Six identical pins in each robot, 9,000 a year, serve as hinges for the suspension arms and their dampers. Each passes through two steel cheeks 2.5 mm thick and 32.4 mm apart, with bores from 8.0 to 8.2 mm, and carries between them either polymer bushes or a damper eye, with bores of 8.04 and 8.05 mm. It rocks a few degrees at every unevenness, takes up to 700 N across its axis when the robot tips onto its front castors, and must come out for service. Mop water gets to it.

Bushes run well only on a smooth shank that doesn't rust, so the pin is turned from 303 stainless steel, which also machines easily and needs no plating that would change the fit.

The shank is 7.96 mm thick: it slides into the tightest bore by hand and has little play in the bushes. With 700 N spread over a damper eye, the bending moment is about 3.3 N m, which gives 67 MPa.

A head 12 mm across and 2.5 mm high stops one end. At the other a 7 mm groove takes a standard E-clip, which comes off with a screwdriver. The groove starts 38 mm from the head, 0.6 mm more than the 37.4 mm over both cheeks, so the clip never binds.

Beyond the groove's start the pin runs on for 3 mm, which leaves a firm shoulder behind the clip. A 0.5 mm chamfer leads it in.

CAD program (CadQuery, mm):

```python
"""Pin. Clevis pin; the shank runs from under the head toward +z."""

import cadquery as cq

THICK = 2.5
CLEVIS_GAP = 32.4
PIN_D = 8
PIN_PLAY = 0.04
PIN_HEAD = (12, 2.5)
PIN_GROOVE = (7, 0.95)
PIN_TAIL = 3
PIN_GRIP = CLEVIS_GAP + 2 * THICK + 0.6

pin = (
    cq.Workplane("XY")
    .circle(PIN_HEAD[0] / 2)
    .extrude(-PIN_HEAD[1])
    .union(
        cq.Workplane("XY")
        .circle((PIN_D - PIN_PLAY) / 2)
        .extrude(PIN_GRIP + PIN_TAIL)
        .faces(">Z")
        .edges()
        .chamfer(0.5)
    )
)
groove = (
    cq.Workplane("XY")
    .workplane(offset=PIN_GRIP)
    .circle(PIN_D)
    .circle(PIN_GROOVE[0] / 2)
    .extrude(PIN_GROOVE[1])
)

result = pin.cut(groove)
```
